A walking machine's foot has a runner along each side. This piece is the runner's rear end.

Datum: the ankle axis, x toward the toe. The runner is a tube 40 mm wide and 80 mm high that starts at x = −55 mm, with its underside 134 mm below the axis; the ground is at 155 mm. The heel is welded to the tube's end and to the foot's side plate, which reaches back to x = −165 mm. A boss of 100 mm diameter stands round the ankle on the same side plate.

The foot hangs freely from its ankle when lifted, and must hang level. Without its two heels it is toe-heavy by about 1.49 kg m. A central pad carries the weight, so the heel only meets ruts and stones. Mud and rain. Twelve a year.

Here the weight is the purpose. Each heel has to supply about 0.74 kg m behind the ankle, and a hollow tube end of this length would weigh only about 1 kg.

So I cut it solid from 40 mm S235 plate, the same width as the runner. The outline starts with the tube's full 80 mm height, runs back to a 40 mm radius centred at x = −165 mm, and rises to a second rounded corner of 32 mm radius at the ankle's height. That is 5.74 kg with its centre 123 mm behind the axis, or 0.71 kg m. The pair leaves the foot toe-heavy by 0.07 kg m. The foot's weight below the ankle rights it with about 2.9 kg m, so it hangs about 1.4° toe-down, not quite level. The front end of the runner's tube then sinks by 6 of its 21 mm above the ground, and the pad still lands first. To hang level, the foot needs heels whose 40 mm radius is centred 6 mm further back, at x = −171 mm, with the upper corner left where it is: each then gives 0.746 kg m, and the pair the full 1.49. The heel stays clear of the ankle boss.

The underside runs on level with the runner, and the large radius at the back rides over stones. There is also a 20 mm cross hole. Mild steel is enough, since the pad carries the load.

CAD program (FreeCAD, mm):

```python
"""Skid heel, drawn lying on its side: x toward the toe and y up, both from the ankle axis; z is its width."""

import FreeCAD as App
import Part
from FreeCAD import Vector
from math import acos, atan2, cos, degrees, dist, radians, sin


def heading(p, q):
    return degrees(atan2(q[1] - p[1], q[0] - p[0]))


def polar(r, angle):
    return Vector(r * cos(radians(angle)), r * sin(radians(angle)), 0)


ANKLE_Z = 155
SKID_Z, HEEL_X, HEEL_END, HEEL_HOLE = 21, -165, -55, (-115, -33, 20)
SKID_W, SKID_H = 40, 80  # hollow before a solid heel, so that a lifted foot hangs level
SKID_R = SKID_H / 2
SKID_AXIS = SKID_Z + SKID_R - ANKLE_Z


def rim(*corners):
    """A face inside straight edges that run anticlockwise over corners (x, y) and round eyes (x, y, radius)."""
    corners = [(*c, 0)[:3] for c in corners]
    runs = []
    for a, b in zip(corners, corners[1:] + corners[:1]):
        out = heading(a, b) - degrees(acos((a[2] - b[2]) / dist(a[:2], b[:2])))
        runs.append((Vector(a[0], a[1], 0) + polar(a[2], out), Vector(b[0], b[1], 0) + polar(b[2], out), out))
    edges = []
    for k, (start, end, out) in enumerate(runs):
        x, y, r = corners[k]
        if r:
            _, last, before = runs[k - 1]
            middle = Vector(x, y, 0) + polar(r, before + (out - before) % 360 / 2)
            edges.append(Part.Arc(last, middle, start).toShape())
        edges.append(Part.LineSegment(start, end).toShape())
    return Part.Face(Part.Wire(edges))


outline = rim((HEEL_X, SKID_AXIS, SKID_R), (HEEL_END, SKID_AXIS - SKID_R), (HEEL_END, SKID_AXIS + SKID_R), (HEEL_X + 50, 0, 32))
heel = outline.extrude(Vector(0, 0, SKID_W))
heel = heel.cut(Part.makeCylinder(HEEL_HOLE[2] / 2, SKID_W + 2, Vector(HEEL_HOLE[0], HEEL_HOLE[1], -1)))

result = heel
Part.show(result)
```
